Inside a ceiling rail, each bogie of a patient hoist is steered by wheels that lie flat between two upright aluminium faces. This is one of them.
- The faces are 34.6 mm apart, and begin 1.5 mm above the underside of the wheel's bearing.
- Bearing: 608, 8 × 22 × 7, on a fixed upright screw.
- Under the rim, another wheel passes about 2 mm below the bearing's underside. A plate lies 9 mm above that underside.
- It only steers, with less than 100 N, at up to 1 m/s.
- It runs over a patient's head, so it must be quiet.
- The bearing is fitted without glue or loose parts.
- 1,600 a year.

For quiet running, rubber should meet the rail and not hard plastic. A standard 28 × 3 O-ring makes a cheap tyre. On its groove it measures 34 mm, which leaves 0.3 mm to each face.

The body is turned from acetal bar, 32 mm across and 10 wide. The groove is 28 in diameter and 3.15 wide, so 1 mm of the cord stands proud. It lies at mid-width, 3.5 mm above the bearing's underside and so 2 mm above the faces' lower edge.

Acetal is springy enough to hold the bearing by itself. The bearing is pushed past a 21.4 mm barb into a 21.91 mm seat, and stops on a lip with a 19 mm bore. The lip is 1.5 mm thick, because the wheel below leaves only about 2.

CAD program (CadQuery, mm):

```python
"""Guide wheel."""

import cadquery as cq

WHEEL_LIP = 1.5
WHEEL_BORE = 19
WHEEL_BARB = 21.4
GUIDE_D = 32
GUIDE_W = 10
O_RING = (28, 3)
GUIDE_BEARING = "608"
BEARINGS = {"608": (8, 22, 7, 12.5), "30-8": (8, 22, 11, 12.5), "6803": (17, 26, 5, 19.9), "6804": (20, 32, 7, 23.8), "6903": (17, 30, 7, 21.2)}  # bore, outside, width, inner ring

_, outside, length, _ = BEARINGS[GUIDE_BEARING]
seat_r = (outside - 0.09) / 2
seat_top = length + 0.05
bore_r = WHEEL_BORE / 2
barb_r = WHEEL_BARB / 2

groove = 3.15
groove_r = O_RING[0] / 2
rim_r = GUIDE_D / 2
rim = (GUIDE_W - groove) / 2
edge = 0.5
bottom = -WHEEL_LIP
top = bottom + GUIDE_W

wheel = (
    cq.Workplane("XZ")
    .polyline([
        # rims and O-ring groove
        (rim_r - edge, bottom),
        (rim_r, bottom + edge),
        (rim_r, bottom + rim - edge),
        (rim_r - edge, bottom + rim),
        (groove_r, bottom + rim),
        (groove_r, top - rim),
        (rim_r - edge, top - rim),
        (rim_r, top - rim + edge),
        (rim_r, top - edge),
        (rim_r - edge, top),
        # The wheel body's bore: the bearing snaps in between lip and barb.
        (barb_r + edge, top),
        (barb_r, top - edge),
        (barb_r, seat_top),
        (seat_r, seat_top),
        (seat_r, 0),
        (bore_r + edge, 0),
        (bore_r, -edge),
        (bore_r, bottom + edge),
        (bore_r + edge, bottom),
    ])
    .close()
    .revolve(360, (0, 0), (0, 1))
)

result = wheel
```
